Cables enter a spray drone's electronics case through a window in its 2.5 mm aluminium floor, 36 mm long and 28 mm wide with 7 mm corners. Three strips close the window after the cables are laid with their plugs on; this one fills the side beyond a line 2 mm from the window's long centre line, where it meets the flat face of the middle strip. Five cables lie in that joint, half in each strip: four of 4.2 mm at -13.5, -7.7, -1.9 and +3.9 mm from the window's centre, and one of 7.5 mm at +11.5 mm. The strip must stay in place under vibration and keep out rain, dust and pesticide mist. A second window is the mirror image of the first, and one shape should serve both. The need is 2,000 a year.

The plugs are larger than their cables, so the seal can't have closed holes. I put half of each hole in the joint face, at the cable's own diameter, and the middle strip closes them.

EPDM stays soft outdoors and can be pressed in a simple mould. A groove as wide as the 2.5 mm floor takes the window's edge. Its bottom is 0.7 mm larger than the window all round, so the rubber is squeezed when it goes in, and that squeeze also closes the joint on the cables. Lips 1.3 mm thick, above and below, keep the strip from working out. As moulded they reach 1.3 mm past the window's edge, but the squeeze draws them in with the rubber, so only 1.3 - 0.7 = 0.6 mm over the metal can be counted on.

At least 1.6 mm of rubber remains between neighbouring holes. The lips are alike on both faces, so the strip fits the mirrored window when turned over.

CAD program (CadQuery, mm):

```python
"""Outer entry seal."""

import cadquery as cq

DECK_T = 2.5
RAIL_Y = 176
CABLE_WINDOW = (-165, 104, 36, 28)                         # x, y, length, width
SIGNAL_ROW, POWER_ROW, ENTRY_LIP, ENTRY_TIGHT = 98, 106, 1.3, 0.7
ENTRIES = {"front plus": (-178.5, POWER_ROW, 4.2), "front minus": (-172.7, POWER_ROW, 4.2), "rear plus": (-166.9, POWER_ROW, 4.2), "rear minus": (-161.1, POWER_ROW, 4.2), "battery": (-153.5, POWER_ROW, 7.5),
           "antenna": (-179.5, SIGNAL_ROW, 2.5), "tail": (-175, SIGNAL_ROW, 2.5), "nose": (-170.2, SIGNAL_ROW, 3), "front bus": (-165.4, SIGNAL_ROW, 2.5), "rear bus": (-160.8, SIGNAL_ROW, 2.5),
           "unit": (-156, SIGNAL_ROW, 3), "spare": (-151, SIGNAL_ROW, 3)}
WINDOW_CORNER = 7

start = POWER_ROW
end = RAIL_Y

x0, y0, length, width = CABLE_WINDOW


def shape(more, z, height):
    """A level plate with round corners."""
    return (
        cq.Workplane("XY", origin=(0, 0, z))
        .rect(length + 2 * more, width + 2 * more)
        .extrude(height)
        .edges("|Z")
        .fillet(WINDOW_CORNER + more)
    )


part = shape(ENTRY_TIGHT, 0, DECK_T)
for z in (-ENTRY_LIP, DECK_T):
    part = part.union(shape(ENTRY_LIP, z, ENTRY_LIP))

for x, y, d in ENTRIES.values():
    part = part.cut(
        cq.Workplane("XY", origin=(x - x0, y - y0, -ENTRY_LIP))
        .circle(d / 2)
        .extrude(DECK_T + 2 * ENTRY_LIP)
    )

half = (
    cq.Workplane("XY")
    .box(2 * length, end - start, 3 * DECK_T, centered=(True, False, False))
    .translate((0, start - y0, -DECK_T))
)

result = part.intersect(half)
```
